A flexing cable loom arches up from the fixed beam of a laboratory sample changer. This part holds the loom's fixed end upright in front of the beam and leads its core inside.

Datum: centre of the 14.5 mm port in the beam's upright front wall; x right, z up.

- Beam threads: two M3 at x -1.5 and +10.5, z -11.25. The wall is 7.5 mm thick, and flat from x -43 to +28.9 and from z -29.75 to +13.25. A cable's bush, 14 mm across, stands on it at x -22, z -16.75.
- Loom gland: M12 x 1.5, thread 5 mm long, 17 mm tall above its seat, axis upright at x 0, 33.5 mm in front of the wall, seated at z +11.25.
- The core, 4.5 mm thick, must turn from the gland into the port without a sharp edge or tight bend.
- A moving box passes 19 mm to the left of the gland's axis. Samples turn below z -47.
- Load at the gland: 10 N in any direction.
- Fine powder; indoor use.
- 120 a year.

The gland needs a firm thread well in front of the wall, and the core needs space to turn. A bent sheet bracket would leave the core bare, so I mill a block from 6061, 41.5 mm wide, 45 deep and 41 high, and anodise it.

The way for the core is a pocket 18 x 13.5 mm with 6.5 mm corners, cut 41 mm deep from the back. It leaves a 4 mm front wall that keeps powder out. The gland's thread breaks into it from above through 4.5 mm of metal, three turns of thread.

Two M3 x 30 screws go in from the front, below the pocket, with their heads sunk so that only 24 mm of block lies under them. The loom pulls at the gland's mouth, 17 mm above the block. The worst pull there, forward and down, has a lever of √(33.5² + 58²) = 67 mm about the block's lower back edge, 18.5 mm below the screws: 10 x 67 / 18.5 = 36 N, shared by two.

The left side stops 13 mm from the gland's axis, 6 mm short of the moving box.

CAD program (build123d, mm):

```python
"""Loom block. Its back lies on y = 0, its underside on z = 0, and its front faces -y.

The brief's datum, the port's centre, is at x 29, z 29.75 here. The constants give places
in the sample changer, whose origin lies 12 behind the block's back and 343 below its underside.
"""

from collections import namedtuple
from build123d import *

BEAM_Z = 343
BEAM_FRONT = -12
POCKET_R = 6.5
LOOM_X, LOOM_Y = 29, -45.5  # the gland's axis
LOOM_BLOCK_LEFT, LOOM_BLOCK_RIGHT, LOOM_BLOCK_FRONT, LOOM_BLOCK_H = 16, 57.5, -57, 41
LOOM_WAY_W = 18
LOOM_WAY_H = 13.5
LOOM_WAY_L = 41
LOOM_WAY_Z = 372.75
UP = (0, 0, 1)
FRONT = (0, -1, 0)
BELOW = (Align.CENTER, Align.CENTER, Align.MAX)


def spot(x, y, z, way=UP):
    """A place whose z points out of the work."""
    return Plane(origin=(x, y, z), z_dir=way).location


LOOM_BLOCK_TOP = BEAM_Z + LOOM_BLOCK_H
LOOM_BLOCK_AT = Pos(0, BEAM_FRONT, BEAM_Z)
LOOM_GLAND_AT = Pos(LOOM_X, LOOM_Y, LOOM_BLOCK_TOP)
CAP = "ISO4762"
SUNK = "ISO10642"
Thread = namedtuple("Thread", "pitch core clear head counterbore key")
METRIC = {
    1.6: Thread(0.35, 1.25, 1.8, 3, 3.5, 1.5),
    2: Thread(0.4, 1.6, 2.4, 3.8, 4.3, 1.5),
    2.5: Thread(0.45, 2.05, 2.9, 4.5, 4.9, 2),
    3: Thread(0.5, 2.5, 3.4, 5.5, 6.1, 2.5),
    4: Thread(0.7, 3.3, 4.5, 7, 7.6, 3),
    5: Thread(0.8, 4.2, 5.5, 8.5, 9.2, 4),
    6: Thread(1, 5, 6.6, 10, 11, 5),
    8: Thread(1.25, 6.8, 9, 13, 14, 6),
}
Fixing = namedtuple("Fixing", "standard d length seats")
LOOM_BLOCK_SCREWS = Fixing(CAP, 3, 30, [spot(x, BEAM_FRONT - 24, 361.5, FRONT) for x in (27.5, 39.5)])


def seen_from(frame, seats):
    return Locations(*[frame.inverse() * seat for seat in seats])


def bore(d, start, end):
    """A round hole from start to end below the current places."""
    with Locations((0, 0, -start)):
        Cylinder(d / 2, end - start, align=BELOW, mode=Mode.SUBTRACT)


def clear_holes(screws, frame, sunk=0):
    thread = METRIC[screws.d]
    with seen_from(frame, screws.seats):
        bore(thread.clear, -1, screws.length)
        if screws.standard == SUNK:
            Cone(screws.d / 2, 1.12 * screws.d, 0.62 * screws.d, align=BELOW, mode=Mode.SUBTRACT)
        if sunk:
            bore(thread.counterbore, -sunk, 0)


def block(left, right, front, back, bottom, top, mode=Mode.ADD):
    with Locations((left, front, bottom)):
        Box(right - left, back - front, top - bottom, align=(Align.MIN,) * 3, mode=mode)


with BuildPart() as holder:
    block(LOOM_BLOCK_LEFT, LOOM_BLOCK_RIGHT, LOOM_BLOCK_FRONT - BEAM_FRONT, 0, 0, LOOM_BLOCK_H)
    with BuildSketch(Plane.XZ):  # the loom's core turns into the beam here
        with Locations((LOOM_X, LOOM_WAY_Z - BEAM_Z)):
            RectangleRounded(LOOM_WAY_W, LOOM_WAY_H, POCKET_R)
    extrude(amount=LOOM_WAY_L, mode=Mode.SUBTRACT)
    with seen_from(LOOM_BLOCK_AT, [LOOM_GLAND_AT]):
        bore(12, 0, LOOM_BLOCK_TOP - LOOM_WAY_Z)  # M12 x 1.5
    clear_holes(LOOM_BLOCK_SCREWS, LOOM_BLOCK_AT, sunk=25)

result = holder.part
```
